This is the motor gear of a robot's elbow drive. Measure everything from the motor's mounting face.

The motor shaft is 19 mm across, with a shoulder at 10 and a 6 mm key. At 48 its M12 thread takes a washer, 24 across, and a nut. The gear driven has 78 teeth, module 2, 20° pressure angle, and lies from 28 to 46. The axes are 100 mm apart. All of it runs in grease, in a pocket 52 mm across.

The motor gives up to 25 Nm, in both directions, at up to 3,800 rpm. It stops and starts all day for years. The motor is changed on site, so the gear must come out with it. We need 1,000 a year.

At 100 mm between axes, module 2 leaves 22 teeth, enough to avoid undercutting. The tips are 48 mm across and clear the pocket by 2 mm.

The peak tooth force is 25 / 0.022 = 1,140 N, or roughly 96 MPa at the root over the 18 mm of contact. Load reverses all the time, so I use 16MnCr5: turned, hobbed, case-hardened and ground.

The teeth run from 27 to 48. They overlap the mating gear by 1 and 2 mm, so small errors in position don't shorten the contact.

A 34 mm hub fills the space from 10 to 27. Hub and teeth together are 38 mm long, exactly from shoulder to washer, so the nut clamps the gear without a spacer. At its corners the keyway leaves 4.4 mm of wall in the hub and 6.9 under the teeth.

CAD program (build123d, mm):

```python
"""J3 pinion."""

import math
from collections import namedtuple
from build123d import *

Z = Vector(0, 0, 1)
Round = namedtuple("Round", "outside inside edge cords nose", defaults=((), 0.5, (), ()))
Gear = namedtuple("Gear", "module teeth start end blank key")  # key: (width, depth from the axis)
Servo = namedtuple("Servo", "side flange body brake cap pilot circle bolt shaft collar seat thread key")
KEYWAY_CORNER = 0.25
PRESSURE_ANGLE, BACKLASH = 20, 0.12
MEDIUM = Servo(130, 14, 130, 155, 190, 110, 145, 8, 19, 10, 48, 12, (6, 12.3))


def spur(module, teeth, start, end, inside, key=None, hubs=()):
    rim = (module * (teeth + 2), start, end)
    return Gear(module, teeth, start, end, Round(sorted([rim, *hubs], key=lambda step: step[1]), inside, 0.4), key)


J3_PINION = spur(2, 22, 27, 48, [(19, 10, 48)], MEDIUM.key, [(34, 10, 27)])


def across(way, level=0):
    """The plane square to an axis, with its sketch in (x, y), (x, z) or (y, z)."""
    if abs(way.Z):
        return Plane.XY.offset(level)
    return Plane.XZ.offset(-level) if abs(way.Y) else Plane.YZ.offset(level)


def polar(radius, angle):
    return radius * math.cos(math.radians(angle)), radius * math.sin(math.radians(angle))


def evenly(count, first=0):
    return [first + 360 * k / count for k in range(count)]


def corners(length, width, u=0, v=0):
    return [(u + a * length / 2, v + b * width / 2) for a, b in ((-1, -1), (1, -1), (1, 1), (-1, 1))]


CUT = Mode.SUBTRACT


def outline(plane, points, corner=0, inset=0):
    with BuildSketch(plane) as sketch:
        turning = sum(a[0] * b[1] - a[1] * b[0] for a, b in zip(points, [*points[1:], points[0]]))
        Polygon(*(points if turning > 0 else points[::-1]), align=None)
        if inset:
            offset(amount=-inset, kind=Kind.INTERSECTION)
        if corner:
            fillet(sketch.vertices(), corner)
    return sketch.sketch


def prism(way, points, start, end, corner=0, inset=0, mode=Mode.ADD):
    extrude(outline(across(way, start), points, corner, inset), end - start, dir=way, mode=mode)


def spun(profile):
    """A profile of (radius, z), turned about z."""
    return Solid.revolve(Face(Wire.make_polygon([(r, 0, z) for r, z in profile])), 360, Axis.Z)


def revolved(profile, places=(Location(),), mode=Mode.ADD):
    add([spun(profile).moved(place) for place in places], mode=mode)


def contour(steps, edge, side):
    """(radius, z) along steps, with a lead-in on each edge that stands out. side: 1 outside, -1 in a bore."""
    points = []
    for k, (d, start, end) in enumerate(steps):
        for z, other, way in ((start, k - 1, 1), (end, k + 1, -1)):
            drop = side * (d - steps[other][0]) / 2 if 0 <= other < len(steps) else math.inf
            pair = [(d / 2 - side * edge, z), (d / 2, z + way * edge)] if drop > 1.5 * edge else [(d / 2, z)]
            points += pair[::way]
    return points


def section_of(shape):
    """The outside and the inside of a turned piece, both with z rising."""
    outside, inside = contour(shape.outside, shape.edge, 1), contour(shape.inside, shape.edge, -1)
    start, end = outside[0][1], outside[-1][1]
    if shape.nose:
        d, tip, foot = shape.nose
        outside = [(d / 2, tip), (outside[1][0], foot), *outside[2:]] if tip < foot else [*outside[:-2], (outside[-2][0], foot), (d / 2, tip)]
    if not inside:
        return outside, [(0, start), (0, end)]
    d, _, floor = shape.inside[-1]
    return outside, inside if floor == end else [*inside[:-2], (d / 2, floor), (0, floor), (0, end)]


def half_gap(module, teeth, radius):
    """Half the angle of the gap between two involute teeth at a radius, in degrees."""
    pitch, pressure = module * teeth / 2, math.radians(PRESSURE_ANGLE)
    roll = math.acos(min(pitch * math.cos(pressure) / radius, 1))
    return math.degrees((math.pi * module / 2 + BACKLASH) / (2 * pitch) + math.tan(roll) - roll - math.tan(pressure) + pressure)


def keyway(key, start, end, mode=CUT):
    prism(Z, corners(key[1], key[0], key[1] / 2), start, end, KEYWAY_CORNER, mode=mode)


gear = J3_PINION

module, teeth = gear.module, gear.teeth
pitch, step = module * teeth / 2, 360 / teeth
root, tip = pitch - 1.25 * module, pitch + module
first = max(root, pitch * math.cos(math.radians(PRESSURE_ANGLE)))
flank = [(r, step / 2 - half_gap(module, teeth, r)) for r in (root, first, pitch, tip)]
edges = []
for middle in evenly(teeth):
    back, front = ([(*polar(r, middle + side * half), gear.start) for r, half in flank] for side in (-1, 1))
    edges += [Edge.make_three_point_arc(*side[1:]) for side in (back, front)]
    edges += [Edge.make_line(*side[:2]) for side in (back, front) if first > root]
    edges += [Edge.make_line(back[-1], front[-1]), Edge.make_line(front[0], (*polar(root, middle + step - flank[0][1]), gear.start))]
outside, inside = section_of(gear.blank)
with BuildPart() as wheel:
    revolved([(0, outside[0][1]), *dict.fromkeys((min(r, root - 1), z) for r, z in outside), (0, outside[-1][1])])
    extrude(Face(Wire(edges)), gear.end - gear.start, dir=Z)
    revolved([(0, inside[0][1]), *inside, (0, inside[-1][1])], mode=CUT)
    if gear.key:
        keyway(gear.key, inside[0][1], inside[-1][1])

result = wheel.part
```
